Two nested shafts of a vacuum robot are sealed against each other by magnetic fluid. The seal's two pole rings and its magnet need a carrier that fits in the outer shaft as one unit.

- Outer shaft: magnetic steel, 24 mm bore. The magnet's flux must not leak into it.
- Along the axis the unit fills the 20 mm between two ball bearings, 15 × 24 × 5 mm. It may touch only their outer rings, which begin at 18 mm diameter.
- Contents, from the vacuum side: pole ring 7 mm long, magnet 4 mm, pole ring 7 mm. The rings are 20.96 mm outside and are bonded in gas-tight; they must stay clear of the bearings.
- Air on one side, 1e-6 mbar on the other: 17 N push the rings toward the vacuum.
- The joint to the outer shaft must be gas-tight, yet come apart at overhaul.
- Bakes at 80 °C.
- 150 a year.

Without a gap in the iron, the magnet's flux would go straight into the outer shaft instead of through the fluid. A sleeve of 316L, which is not magnetic, keeps the pole rings 1.5 mm away from that steel. It is turned, with both diameters held close so that the fluid gap stays even all round.

The bore is 21 mm, which leaves 0.02 mm a side for the bond. At the vacuum end a lip, 1 mm thick, narrows it to 19.6 mm. The air's 17 N press the rings against this lip, so the bond only has to seal. The lip also keeps the upper ring 1 mm off its bearing, and stops short of the bearing's inner ring.

The outside is 23.98 mm, a sliding fit. A groove in the middle, 1.3 mm wide, holds an O-ring of 1 mm cord, which seals to the shaft and lets the unit be drawn out. Under the groove 0.75 mm of wall remain.

The part in OpenSCAD (millimetres):

```openscad
// Inner seal sleeve.

$fn = 96;

POLE_H = 8;
POLE_RELIEF = 1;
MAGNET_H = 4;
SLEEVE_T = 1.5;
SLEEVE_LIP = 0.7;
SLEEVE_GROOVE = [1.3, 0.75];
SEAL_H = 2 * POLE_H + MAGNET_H;
INNER_SEAL = [15, 24];
SHAFT_PLAY = 0.02;  // a shaft is so much under the bores on it

// Revolves [diameter, height] about z.
module turned(profile) {
    rotate_extrude()
        polygon([for (p = profile) [p[0] / 2, p[1]]]);
}

function span(width, middle = 0) = [middle - width / 2, middle + width / 2];

function sleeve_bore(seal) = seal[1] - 2 * SLEEVE_T;

function sleeve_groove_d(seal) = seal[1] - 2 * SLEEVE_GROOVE[1];

seal = INNER_SEAL;

bore = sleeve_bore(seal);
outside = seal[1] - SHAFT_PLAY;
root = sleeve_groove_d(seal);
lip = SEAL_H - POLE_RELIEF;
z = span(SLEEVE_GROOVE[0], SEAL_H / 2);

turned([
    [bore, 0],
    [outside - 0.6, 0],
    [outside, 0.3],
    [outside, z[0]],
    [root, z[0]],
    [root, z[1]],
    [outside, z[1]],
    [outside, SEAL_H - 0.3],
    [outside - 0.6, SEAL_H],
    [bore - 2 * SLEEVE_LIP, SEAL_H],
    [bore - 2 * SLEEVE_LIP, lip],
    [bore, lip]
]);
```
